Please design the impeller that draws pool water through a cleaning robot's filters and throws it up out of the top. We want at least 18 m³/h at 2,800 rpm, for no more than 0.3 N m.

It sits on an upright motor shaft, and heights are from the shaft's step. Below the step the shaft is 8 mm across, and a chamfer over its last 1 mm narrows it to 7.2 mm at the step. Above it there is a 6 mm end, 7.7 mm long, with a flat that leaves 5 mm, and an M3 thread in its end. The shaft turns anticlockwise seen from above.

The duct round it measures 85.9 mm at the step, and narrows evenly to 84.8 mm at 20 mm. Keep within 25 mm of height. The water has passed a 180 micron mesh; it is chlorinated or salt, and up to 35 °C. Yearly need: 20,000.

High flow at little pressure calls for an axial screw. With blades 82 mm across on a 14 mm hub, the open area is 5,130 mm². A pitch of 38 mm at 2,800 rpm would then move 33 m³/h without slip, which leaves 45% for losses. The duct stands about 1.5 mm off the tips at its closest.

Three blades wind through 90° each. That leaves 30° free between neighbours seen from above, so the two mould halves part straight along the shaft without slides. The parting winds up through each blade. Measured along the shaft, blades are 4 mm thick at the root and 2 mm at the tip in their middle, and thin to 0.8 mm at both edges for the water.

Glass-filled PP keeps the pitch under load and resists the water. The hub is 20 mm high. A D bore 7.6 mm deep takes the torque, and the shaft ends 0.1 mm above its seat, so that an M3 screw tightens its washer on the shaft's end and not on the hub. The hub couldn't bear that clamp: the bore's lead-in is 6.8 mm across and the step's edge 7.2 mm, so the hub rests on a ring 0.2 mm wide, or 4.4 mm². At 0.5 N m the screw pulls some 800 N, which would put 180 MPa on a plastic that yields at about 80 MPa. The hub keeps 0.1 mm of end play, which the water's thrust takes up by pressing it down on the step. At 0.3 N m and a pitch of 38 mm that thrust is 50 N at most, or 11 MPa on the ring.

The model, in CadQuery:

```python
"""Impeller."""

import math
import cadquery as cq

PUMP_TIP = 6
PUMP_FLAT = 5
IMPELLER_D = 82
IMPELLER_HUB = 14
IMPELLER_H = 20
IMPELLER_FIT = 7.6  # the D bore's depth; the shaft's end stands 0.1 above it and takes the screw's clamp
BLADES, BLADE_ANGLE, BLADE_PITCH, BLADE_ROOT, BLADE_TIP = 3, 90, 38, 4, 2
BLADE_EDGE, BLADE_SECTIONS = 0.8, 7  # the land at a blade's leading and trailing edge, and the sections it is lofted through


def tan(degrees):
    return math.tan(math.radians(degrees))


def post(d, z0, z1, draft):
    """A round post or core pin, d across at z0 and narrowing toward z1."""
    height = abs(z1 - z0)
    cone = cq.Solid.makeCone(
        d / 2, d / 2 - height * tan(draft), height, cq.Vector(0, 0, z0), cq.Vector(0, 0, z1 - z0)
    )
    return cq.Workplane(obj=cone)


def helicoid(section, angle):
    """A section in the plane through z, wound clockwise through that angle at the blades' pitch."""
    path = cq.Wire.makeHelix(BLADE_PITCH, BLADE_PITCH * angle / 360, IMPELLER_D / 4, lefthand=True)
    return cq.Workplane("XZ").polyline(section).close().sweep(path, isFrenet=True)


BLADE_Z = (IMPELLER_H - BLADE_PITCH * BLADE_ANGLE / 360) / 2


def make_impeller():
    """Turns anticlockwise from above and throws the water up. Each blade is thickest in its middle, and thins to a land at both edges."""
    root, tip = IMPELLER_HUB / 2 - 1, IMPELLER_D / 2
    sections = []
    for along in (k / (BLADE_SECTIONS - 1) for k in range(BLADE_SECTIONS)):
        angle = along * BLADE_ANGLE
        inner, outer = ((BLADE_EDGE + (t - BLADE_EDGE) * 4 * along * (1 - along)) / 2 for t in (BLADE_ROOT, BLADE_TIP))
        section = cq.Wire.makePolygon(
            [cq.Vector(x, 0, z) for x, z in ((root, -inner), (tip, -outer), (tip, outer), (root, inner))],
            close=True,
        )
        sections.append(section.moved(cq.Location((0, 0, BLADE_PITCH * angle / 360), (0, 0, 1), -angle)))
    blade = cq.Workplane(obj=cq.Solid.makeLoft(sections))

    # under a blade the hub's draft runs the other way
    heel = helicoid(
        [(root, -IMPELLER_H), (root + 3, -IMPELLER_H), (root + 3, 0), (root, 0)], BLADE_ANGLE
    ).intersect(post(IMPELLER_HUB + 0.1, -BLADE_Z, IMPELLER_H, -1).rotate((0, 0, 0), (0, 0, 1), 15))

    impeller = post(IMPELLER_HUB, 0, IMPELLER_H, 1).rotate((0, 0, 0), (0, 0, 1), 15)
    for body in (heel, blade):
        for k in range(BLADES):
            impeller = impeller.union(
                body.translate((0, 0, BLADE_Z)).rotate((0, 0, 0), (0, 0, 1), k * 360 / BLADES)
            )

    bore = (
        cq.Workplane()
        .circle(PUMP_TIP / 2 + 0.06)
        .extrude(IMPELLER_FIT)
        .cut(cq.Workplane().center(PUMP_FLAT + 0.06, 0).rect(PUMP_TIP, PUMP_TIP).extrude(IMPELLER_FIT))
    )
    return (
        impeller.cut(post(9.8, IMPELLER_H, IMPELLER_FIT, 1))
        .cut(bore)
        .cut(post(PUMP_TIP + 0.8, 0, 0.4, 45))
    )


result = make_impeller()
```
